The base of a bench rotary evaporator carries the lift column and must not tip when a hand presses down with 150 N at x = -26, y = -187 (mm from the middle of the column's front, x right, y back, heights from the bench). It takes two 16 mm guide bars with M8 end threads at x = ±42, y = 34, which bring 46 N m; a 50 x 12 mm upright at height 25 with M6 threads at x = ±15, y = 55; a gas spring's M6 stud at (16, 26); a column cover 142 wide and 72 deep; and an optional 10 mm rod at (-34, -220), otherwise plugged. A separate bath, 260 across about (220, -78), has its underside at height 19, its feet leave y = -165 to -10 free, and its place must be readable over 50 mm; acetone, ethanol and water splash the base, rubber feet 3 mm thick lift it, and 3,000 are needed a year.

The base has to be heavy, low and irregular in plan, which suits sand-cast iron: 1.17 dm³ x 7.25 = 8.5 kg. Only the seats, the screw holes and the scale are machined; powder coating keeps splashes off the iron.

The front left leg runs out to y = -246. With feet at (-80, -228) and (402, -138), the hand load falls about 30 mm inside the line between them.

Under the bath the base shrinks to an arm 97 mm wide, which passes between the bath's feet. It is 14 mm thick, so its top is at 17 mm and the bath clears it by 2 mm.

A pad raises the column's foot by 8 mm. That allows bar sockets 12 mm deep with 10 mm of iron below for the countersunk screws; the plate alone would leave 2 mm. The sockets are 16.05 mm, so the bars drop in without fitting. Sides have 2° to 3° of draft, and the pad's root is rounded to 3 mm. Six engraved marks, 10 mm apart, show the bath's place.

CAD program (CadQuery, mm):

```python
"""Base."""

import cadquery as cq

FOOT = 3
BASE_TOP, PAD_TOP, BASE_BEVEL = 17, 25, 4
BASE_PLAN = [(-96, -246, 12), (-4, -246, 20), (104, -157, 30), (418, -157, 22), (428, -60, 16), (140, -60, 30),
             (86, 14, 15), (86, 92, 12), (-86, 92, 12), (-86, 18, 12), (2, -98, 25), (-97, -203, 15)]
PLUG_AT, PLUG_D, PLUG_BORE = (-34, -220), 17, 10
TICKS, TICK_Y, TICK_W, TICK_DEPTH = [(43 + 10 * k, 10 if k % 2 else 20) for k in range(6)], -102, 1.5, 1  # the bath's scale: x and length
BARS = [(-42, 34), (42, 34)]
BAR_SEAT = 16.05
BAR_SOCKET = 12
UPRIGHT_Y = 55
UPRIGHT_PORTS = [(x, UPRIGHT_Y) for x in (-15, 15)]
BASE_SINKS = (BARS, 9, 18.5), (UPRIGHT_PORTS, 6.6, 14)
STRUT_AT = (16, 26)
FACE_W = 100
COLUMN_W = 144
BACK_W = 130
CREASE_Y = 22
COLUMN_D = 72


def outline(points):
    """A closed wire through points (x, y, r), each corner rounded by r."""
    face = cq.Face.makeFromWires(cq.Wire.makePolygon([cq.Vector(x, y, 0) for x, y, _ in points], close=True))
    for x, y, r in points:
        corner = min(face.Vertices(), key=lambda v: (v.Center() - cq.Vector(x, y, 0)).Length)
        face = face.fillet2D(r, [corner])
    return face.outerWire()


def both_sides(points):
    return [*points, *((-p[0], *p[1:]) for p in reversed(points))]


def slab(wire, z0, z1, draft):
    """An outline drawn up from z0 to z1, which narrows by draft on its way."""
    return cq.Workplane("XY").add(wire).toPending().extrude(z1 - z0, taper=draft).translate((0, 0, z0))


def column_plan(grow):
    plan = outline(both_sides([(FACE_W / 2, 0, 5), (COLUMN_W / 2 - 1, CREASE_Y - 1, 5), (BACK_W / 2, COLUMN_D, 5)]))
    return plan.offset2D(grow)[0]


def base_casting():
    # the edges where the column's pad meets the top of the base
    pad_root = cq.selectors.BoxSelector(
        (-COLUMN_W / 2 - 2, -2, BASE_TOP - 0.5), (COLUMN_W / 2 + 2, COLUMN_D + 2, BASE_TOP + 0.5), boundingbox=True
    )
    return (
        slab(outline(BASE_PLAN), FOOT, BASE_TOP - BASE_BEVEL, 2)
        .faces(">Z").wires().toPending().extrude(BASE_BEVEL, taper=62)
        .union(slab(column_plan(0.5), BASE_TOP, PAD_TOP, 3))
        .edges(pad_root).fillet(3)
    )


pad_top = cq.Workplane("XY", origin=(0, 0, PAD_TOP))
base_top = cq.Workplane("XY", origin=(0, 0, BASE_TOP))
underside = cq.Workplane(cq.Plane(origin=(0, 0, FOOT), xDir=(1, 0, 0), normal=(0, 0, -1)))

base = (
    base_casting()
    .copyWorkplane(pad_top).pushPoints(BARS).hole(BAR_SEAT, BAR_SOCKET)
    .copyWorkplane(pad_top).pushPoints([STRUT_AT]).hole(6)
    .copyWorkplane(base_top).pushPoints([PLUG_AT]).cboreHole(PLUG_BORE, PLUG_D, 2)
)

for x, length in TICKS:
    tick = cq.Workplane("XY", origin=(x, TICK_Y + length / 2, BASE_TOP))
    base = base.copyWorkplane(tick).slot2D(length + TICK_W, TICK_W, 90).cutBlind(-TICK_DEPTH)

for places, d, head in BASE_SINKS:
    # y runs the other way on the underside
    base = base.copyWorkplane(underside).pushPoints([(x, -y) for x, y in places]).cskHole(d, head, 90)

result = base
```
